- A push key for a hand-held remote. The user holds it down for as long as a motor should run, often with an unsteady thumb.
- Datum: the tip of the switch's plunger, 3.5 mm in diameter, under the key's centre. The switch takes 4 N and travels 0.25 mm. Its body lies 1.5 mm below the tip.
- The case has a 17.6 mm hole above it. Round the hole, the inside of the case is recessed to 20.5 mm in diameter, and its ceiling lies 0.7 mm above the datum.
- A rim round the hole outside ends 2.9 mm above the datum.
- The key goes in from inside and must stay in.
- It must not be pressed when the remote lies face down, nor held down by tolerances.
- 400 a year, two in each remote.

An unsteady thumb needs a large target, so the key nearly fills its hole: 17 mm in 17.6. It is printed in PA12 from powder.

The height is 3.2 mm, which puts the top 0.5 mm below the rim. Face down, the key drops 0.5 mm off the plunger and lies on the table, but the rim carries the remote, so the table cannot press the key. A thumb still reaches it. The top edge is rounded by 1 mm.

A flange 19.5 mm wide and 0.9 mm thick keeps the key inside the case. It lies 0.6 mm below the recess's ceiling, so the key floats on the plunger and no print error can press it.

A recess in the underside, 4.5 mm wide and 0.8 mm deep, drops over the plunger with 0.5 mm of play all round. The case's hole, with only 0.3 mm, centres the key. The key's underside then stays 0.7 mm above the switch's body, enough for the 0.25 mm stroke.

CAD program (FreeCAD, mm):

```python
"""Key. The origin is the centre of its underside; the plunger's tip, the datum, is at Z = 0.8."""

import FreeCAD as App
import Part
from FreeCAD import Vector

KEY_D = 17
KEY_FLANGE = 19.5
KEY_FLANGE_T = 0.9
KEY_H = 3.2
KEY_SEAT = 0.8
KEY_PLAY = 1
SWITCH_D = 3.5

key = Part.makeCylinder(KEY_D / 2, KEY_H)
top_edges = [e for e in key.Edges if abs(e.BoundBox.ZMin - KEY_H) < 1e-3]
key = key.makeFillet(1, top_edges)
key = key.fuse(Part.makeCylinder(KEY_FLANGE / 2, KEY_FLANGE_T)).removeSplitter()
key = key.cut(Part.makeCylinder((SWITCH_D + KEY_PLAY) / 2, KEY_SEAT))

result = key
Part.show(result)
```
